Two batteries stand side by side in a sheet-steel box on a mower. Something on the floor has to keep them from sliding forward.

- Batteries: 77 mm wide, 5.2 kg each, centred 50 mm left and right of the box's middle.
- Floor: 1.2 mm mild steel.
- A cable grommet sits in the floor on the middle line, 7 mm ahead of the plane where the batteries must stop. Its lip is 23 mm across and 2 mm high, and it must stay removable.
- Load: a knock of 5 g, about 510 N in all.
- The box is coated after everything in it is joined.
- One for each mower, 200 a year.

A low upright strip is enough, since the batteries only have to be caught at their feet. It is 140 mm long, so each battery meets it over 58 mm, and 16 mm high.

The grommet's lip would run under the strip, so the middle has an arch 28 mm wide and 5 mm high. That clears the lip by about 3 mm at the sides and above, and the grommet can be pulled out later.

The two feet have 112 mm of length on the floor. If the 510 N acts right at the top edge, it bends them with 8.2 N m, or 49 MPa in 3 mm steel. Sheet as thin as the floor, 1.2 mm, would see 300 MPa and fold over.

The floor itself has to take the 8.2 N m from the feet, but it does so on both sides of the weld. With about half each way, it sees 150 MPa. That is near the yield of the softest mild steel sheet, but as soon as the strip leans, the batteries' flat fronts push lower down and the moment falls.

It is laser-cut from S235, tumbled, welded to the floor and powder-coated with the box.

The model, in OpenSCAD:

```openscad
// Battery stop. Stands on the floor in front of the batteries, and bridges the grommet.
//
// It is drawn lying down: x runs across the box from its middle, y up from the floor, and z forward from the plane where the batteries stop.

$fn = 96;

SKIN = 3;
BATTERY_SPOTS = [[-11, -50], [-11, 50]];
BATTERY_GROMMET = [20, 15];

half = BATTERY_SPOTS[1][1] + 20;
height = 16;
bridge = BATTERY_GROMMET[0] / 2 + 4;
bridge_height = 5;
eps = 0.01;

// A rectangle about x = 0, from bottom to top, with its upper corners rounded.
module rounded_top(half, bottom, top, radius) {
    hull() {
        translate([-half, bottom])
            square([2 * half, top - radius - bottom]);
        for (side = [-1, 1])
            translate([side * (half - radius), top - radius])
                circle(r = radius);
    }
}

linear_extrude(height = SKIN)
    difference() {
        rounded_top(half, 0, height, 5);
        rounded_top(bridge, -eps, bridge_height, 2);
    }
```
